This case holds a flat robot joint together and passes 60 N m at peak to the arm. From its front face at height 0, a 66 mm output bearing sits from 1.5 to 9.5 mm, pressed down with 28 kN by an 82 mm gear flange that ends at 9 mm, through eight M3 on 75 mm. A 101 mm rotor spins between 15 and 34.5 mm. Three 2.2 mm motor leads and a thin pair come out under the rotor on one side and must return above it, to a bridge 32 mm wide at 35 mm, held by two M2 that stand 24 mm apart, on a line 54.5 mm from the axis. A plastic guard 14 mm wide, glued into the case, keeps the leads off the rotor. The back plate seats at 36.5 mm with a 102.97 mm pilot and eight M4 on 117 mm; a bracket adds six M4 on 114 mm. In front, the link has a 90 mm opening, eight M4 and two 4 mm pins on 110 mm. The width limit is 140 mm. The motor's heat leaves through this part. Quantity: 500 a year.

Twenty-eight kilonewtons land on a narrow lip under the bearing. A boss 84 mm across and 1 mm proud, which the link's opening clears, makes that lip 2.5 mm thick: 28,000 / (2π x 33 x 2.5) = 54 MPa in shear. At 1.5 mm it would be 90 MPa, with bending nearly three times as high.

The floor under the gear flange lies at 8.8 mm, 0.2 mm clear of it, so the flange presses on the bearing alone. Heat paste fills this gap and carries the motor's heat into the floor.

The case is turned from 6061 bar, which conducts the motor's heat, with all seats bored in one chucking. The floor is 12 mm thick for the link's M4 threads. The top rim is 11 mm thick for those of plate and bracket, and its 103 mm bore clears the rotor by 1 mm. Under the rim the wall is hollowed to 3.5 mm to save weight.

A channel 14.4 mm wide takes the leads past the rotor, and a shallow recess seats the bridge. The outside, 125 mm across, is black anodised.

CAD program (CadQuery, mm):

```python
"""Flat housing."""

import math
import cadquery as cq


class Holes:
    """Like holes that start on the face at height z and run down (way -1) or up (way 1)."""

    def __init__(self, at, z, way, d, depth, kind="plain", through=True, sink=()):
        self.at = at
        self.z = z
        self.way = way
        self.d = d
        self.depth = depth
        self.kind = kind  # plain, tapped or reamed
        self.through = through
        self.sink = sink  # counterbore: diameter, depth


def polar(r, angle):
    return r * math.cos(math.radians(angle)), r * math.sin(math.radians(angle))


def spaced(count, first=0):
    return [first + k * 360 / count for k in range(count)]


def circle_of(r, angles):
    return [polar(r, a) for a in angles]


def beside(r, angle, side):
    """The point that lies so far along the rim's tangent from radius r at that angle."""
    return tuple(a + b for a, b in zip(polar(r, angle), polar(side, angle + 90)))


PILOT = 0.015  # a side, the bearing's play in its bore
PITCH = {2: 0.4, 3: 0.5, 4: 0.7}
CLEAR = {2: 2.4, 3: 3.4, 4: 4.5}
SINK = {2: (4.3, 2.3), 3: (6, 3.2)}
TAP_RUN_OUT = 2.5  # pitches drilled past a blind thread


class Socket:
    """A board connector: its place, and its body along the rim, across it and high."""

    def __init__(self, r, angle, size, plug=0):
        self.r = r
        self.angle = angle
        self.size = size
        self.plug = plug  # how far the plug stands out of it


PHASE_SOCKET = Socket(32.5, 270, (20, 8, 6))
FLAT_R = 62.5
FLAT_TOP = 36.5
BACK_CIRCLE = 58.5
BACK_ANGLES = spaced(8, 22.5)
BACK_MOUNTS = circle_of(57, spaced(6))
MAIN_R = 33
MAIN_FOOT = 1.5
CLAMP_GAP = 0.2  # the gear flange presses on the bearing's outer ring alone, and stands so far clear of the floor under it
LIP_BOSS_R, LIP_FOOT = 42, -1  # a boss under the housing thickens the lip that the outer ring is clamped on
FLAT_FLOOR, FLAT_BORE_R, FLAT_WALL_R, FLAT_RIM_FOOT = 12, 51.5, 59, 25
RING_FLANGE_R = 41
RING_FOOT = 9
RING_SCREWS = circle_of(37.5, spaced(8, 22.5))
RING_SEAT = 4.4
RING_FLOOR = RING_FOOT - CLAMP_GAP
CHANNEL_W, CHANNEL_START, CHANNEL_END, CHANNEL_FLOOR, CHANNEL_CORNER = 14.4, 38, 58.5, 9, 3.5
BRIDGE_W = 32
BRIDGE_START = 29
BRIDGE_Z = 35
BRIDGE_PLAY = 0.5
FLAT_HOUSING = [
    (MAIN_R - 2, LIP_FOOT, 0.3), (LIP_BOSS_R, LIP_FOOT, 0.3), (LIP_BOSS_R, 0),
    (FLAT_R, 0, 0.6), (FLAT_R, FLAT_TOP, 0.3), (FLAT_BORE_R, FLAT_TOP, 0.5), (FLAT_BORE_R, FLAT_RIM_FOOT),
    (FLAT_WALL_R, FLAT_RIM_FOOT), (FLAT_WALL_R, FLAT_FLOOR), (RING_FLANGE_R, FLAT_FLOOR, 0.4), (RING_FLANGE_R, RING_FLOOR), (MAIN_R + PILOT, RING_FLOOR, 0.3),
    (MAIN_R + PILOT, MAIN_FOOT), (MAIN_R - 2, MAIN_FOOT)]
BACK_SCREWS = circle_of(BACK_CIRCLE, BACK_ANGLES)
BRIDGE_SCREWS = [beside(54.5, PHASE_SOCKET.angle, side) for side in (-12, 12)]
FLAT_HOUSING_HOLES = [
    Holes(BACK_SCREWS + BACK_MOUNTS, FLAT_TOP, -1, 4, 8, "tapped", False),
    Holes(BRIDGE_SCREWS, BRIDGE_Z, -1, 2, 5.5, "tapped", False),
    Holes(circle_of(55, spaced(8, 22.5)), 0, 1, 4, 8, "tapped", False),  # for the link
    Holes(circle_of(55, spaced(2)), 0, 1, 4, 6, "reamed", False),  # for the link's dowels
    Holes(RING_SCREWS, LIP_FOOT, 1, CLEAR[3], RING_FLOOR - LIP_FOOT, sink=(SINK[3][0], RING_SEAT - LIP_FOOT))]


def corners(outline):
    """The outline's points, with each chamfer laid in."""
    points = []
    for k, (r, z, *chamfer_size) in enumerate(outline):
        if not chamfer_size:
            points.append((r, z))
            continue
        for r1, z1, *_ in (outline[k - 1], outline[(k + 1) % len(outline)]):
            share = chamfer_size[0] / math.hypot(r1 - r, z1 - z)
            points.append((r + (r1 - r) * share, z + (z1 - z) * share))
    return points


def drill(body, *groups):
    for g in groups:
        steps = [(g.d, g.depth)] + ([g.sink] if g.sink else [])
        if not g.through and g.kind == "tapped":
            steps.append((g.d - PITCH[g.d], g.depth + TAP_RUN_OUT * PITCH[g.d]))
        if not g.through and g.kind == "reamed":
            steps.append((round(g.d) - 0.2, g.depth + 0.6))
        for d, depth in steps:
            body = body.cut(
                cq.Workplane("XY", origin=(0, 0, g.z))
                .pushPoints(g.at)
                .circle(d / 2)
                .extrude(g.way * depth)
            )
    return body


def lead_way(r0, r1, width, z):
    """A slot on the side where the flat motor's leads run, from height z to the top."""
    x, y = polar((r0 + r1) / 2, PHASE_SOCKET.angle)
    return (
        cq.Workplane("XY")
        .transformed(offset=(x, y, z), rotate=(0, 0, PHASE_SOCKET.angle))
        .rect(r1 - r0, width)
        .extrude(FLAT_TOP - z)
        .edges("|Z")
        .fillet(CHANNEL_CORNER)
    )


lead_channel = lead_way(CHANNEL_START, CHANNEL_END, CHANNEL_W, CHANNEL_FLOOR)
bridge_room = lead_way(BRIDGE_START - BRIDGE_PLAY, CHANNEL_END, BRIDGE_W + 2 * BRIDGE_PLAY, BRIDGE_Z)

part = (
    cq.Workplane("XZ")
    .polyline(corners(FLAT_HOUSING))
    .close()
    .revolve(360, (0, 0, 0), (0, 1, 0))
    .cut(lead_channel)
    .cut(bridge_room)
)

result = drill(part, *FLAT_HOUSING_HOLES)
```
